- Job: closes the rod end of a counterbalance cylinder and links its oil to two accumulators, a gauge and a filling valve.
- Datum: its front face, which bears on a steel plate, and the rod's axis.
- Rod: 32 mm, up to 0.34 m/s. Barrel: 56 mm bore, 70 mm outside, enters 8 mm from behind.
- From the front enter a gland with a 56 mm collar, 13 mm long, and a 42 mm spigot. Behind it sits a 42 mm rod seal; spigot and seal need 12.5 mm.
- Four M8 tie rods from behind, 34 mm from the axis both ways; four M8 plate screws from the front, at 32 mm across and 56 mm up and down.
- Accumulators: 104 mm diameter, M18 × 1.5, lying beside the barrel. Gauge and valve: M14 × 1.5, facing forward.
- All stands in a canister of 296 mm bore.
- Oil at 110 to 215 bar; 400 a year.

One solid block with drilled ways needs no pipes or fittings at 215 bar. It is milled from C45 flat bar, 60 × 90 × 230 mm, and blackened.

- **Thickness:** barrel socket 8, oil chamber 26.5, seal and spigot 12.5, and collar 13 make 60 mm.
- **Chamber:** 37 mm bore, which leaves 2.5 mm round the rod for the oil.
- **Accumulators:** 90 mm above and below the axis. That leaves 3 mm to the barrel and 6 mm to the canister. The block's corners, at 124 mm, clear the 148 mm radius.
- **Ways:** an 8 mm hole from each end reaches the chamber, and an 8 mm cross hole joins accumulator and front port. The rod moves 1,659 mm² × 0.34 m/s = 0.56 l/s, which is 5.6 m/s through the two ways.
- **Closing:** the end holes are tapped M10 × 1 for screw plugs.

The model, in FreeCAD:

```python
"""Cylinder head. The rod's axis is x, which points forward, and z is up; the front face lies at x = 372."""

import math
import FreeCAD as App
import Part
from FreeCAD import Vector

X = Vector(1, 0, 0)
Z = Vector(0, 0, 1)
LEAD_IN = 0.8  # chamfer at the mouth of every seat that fits
METRIC = {3: (0.5, 3.4, 5.5, 2.5), 4: (0.7, 4.5, 7, 3), 5: (0.8, 5.5, 8.5, 4), 6: (1, 6.6, 10, 5), 8: (1.25, 9, 13, 6),
          10: (1.5, 11, 16, 8), 12: (1.75, 13.5, 18, 10), 16: (2, 17.5, 24, 14), 20: (2.5, 22, 30, 17)}
TAP_DRILL = {3: 2.5, 4: 3.3, 5: 4.2, 6: 5, 8: 6.8, 10: 8.5, 12: 10.2, 16: 14, 20: 17.5}

PLUG_THREAD, ACCUMULATOR_THREAD, FITTING_THREAD = (10, 8, 1), (18, 12, 1.5), (14, 10, 1.5)  # diameter, length, pitch
CAN_FRONT = 372
CAN_PLATE = 20
BARREL_OD = 70
BARREL_L = 295
BLOCK_X, BLOCK_W, BLOCK_H, BARREL_SEAT, PORT_Z, OIL_WAY_X = 312, 90, 230, 8, 90, 340
TIE_AT = 34
GLAND_D = 42
GLAND_L = 18
ROD_SEAL_W = 7
CHAMBER_D = 37
GLAND_COLLAR = (56, 13)
SEAL_ROOM = 0.5


def bored(mouth, up, d, deep):
    """A seat that fits, from its finished mouth."""
    r = d / 2
    bore = Part.makeCylinder(r, deep - LEAD_IN, mouth - up * deep, up)
    return bore.fuse(Part.makeCone(r, r + LEAD_IN, LEAD_IN, mouth - up * LEAD_IN, up))


def thread(at, along, d, tapped, pitch=0):
    """A blind tapped hole, drilled three pitches deeper; a fine pitch is named."""
    r = (d - pitch if pitch else TAP_DRILL[d]) / 2
    depth = tapped + math.ceil(3 * (pitch or METRIC[d][0]))
    return Part.makeCylinder(d / 2, tapped, at, along).multiFuse([
        Part.makeCylinder(r, depth - tapped, at + along * tapped, along),
        Part.makeCone(r, 0, 0.6 * r, at + along * depth, along)])


def port(at, along, size):
    """The blind tapped hole for a stud."""
    d, length, pitch = size
    return thread(at, along, d, length + math.ceil(2 * pitch), pitch)


def tapped(at, along, d, length, grip):
    """The tapped hole for a screw; grip: from under its head to the tapped piece."""
    return thread(at, along, d, math.ceil(length - grip + 2 * METRIC[d][0]))


TIE_GRIP = BARREL_L + 16

gland_mouth = X * (CAN_FRONT - GLAND_COLLAR[1])
BLOCK_SEATS = [
    bored(X * BLOCK_X, -X, BARREL_OD + 0.06, BARREL_SEAT),
    Part.makeCylinder(GLAND_COLLAR[0] / 2, GLAND_COLLAR[1], gland_mouth, X),
    bored(gland_mouth, X, GLAND_D, GLAND_L - GLAND_COLLAR[1] + ROD_SEAL_W + SEAL_ROOM),
    Part.makeCylinder(CHAMBER_D / 2, CAN_FRONT - BLOCK_X - BARREL_SEAT - GLAND_L - ROD_SEAL_W - SEAL_ROOM + 0.5,
                      X * (BLOCK_X + BARREL_SEAT - 0.5), X)]

BLOCK_HOLES = []
for s in (-1, 1):
    plug = Vector(OIL_WAY_X, 0, s * BLOCK_H / 2)
    accumulator = Vector(BLOCK_X, 0, s * PORT_Z)
    fitting = Vector(CAN_FRONT, 0, s * PORT_Z)
    BLOCK_HOLES += [
        Part.makeCylinder(4, BLOCK_H / 2 - CHAMBER_D / 2 + 2, plug, Z * -s),
        Part.makeCylinder(4, CAN_FRONT - BLOCK_X, accumulator, X),
        port(plug, Z * -s, PLUG_THREAD),
        port(accumulator, X, ACCUMULATOR_THREAD),
        port(fitting, -X, FITTING_THREAD)]
BLOCK_HOLES += [tapped(Vector(CAN_FRONT, y, z), -X, 8, 35, CAN_PLATE) for y in (-32, 32) for z in (-56, 56)]
BLOCK_HOLES += [tapped(Vector(BLOCK_X, y, z), X, 8, 340, TIE_GRIP) for y in (-TIE_AT, TIE_AT) for z in (-TIE_AT, TIE_AT)]

block = Part.makeBox(CAN_FRONT - BLOCK_X, BLOCK_W, BLOCK_H, Vector(BLOCK_X, -BLOCK_W / 2, -BLOCK_H / 2))
result = block.cut(BLOCK_SEATS).cut(BLOCK_HOLES).removeSplitter()
Part.show(result)
```
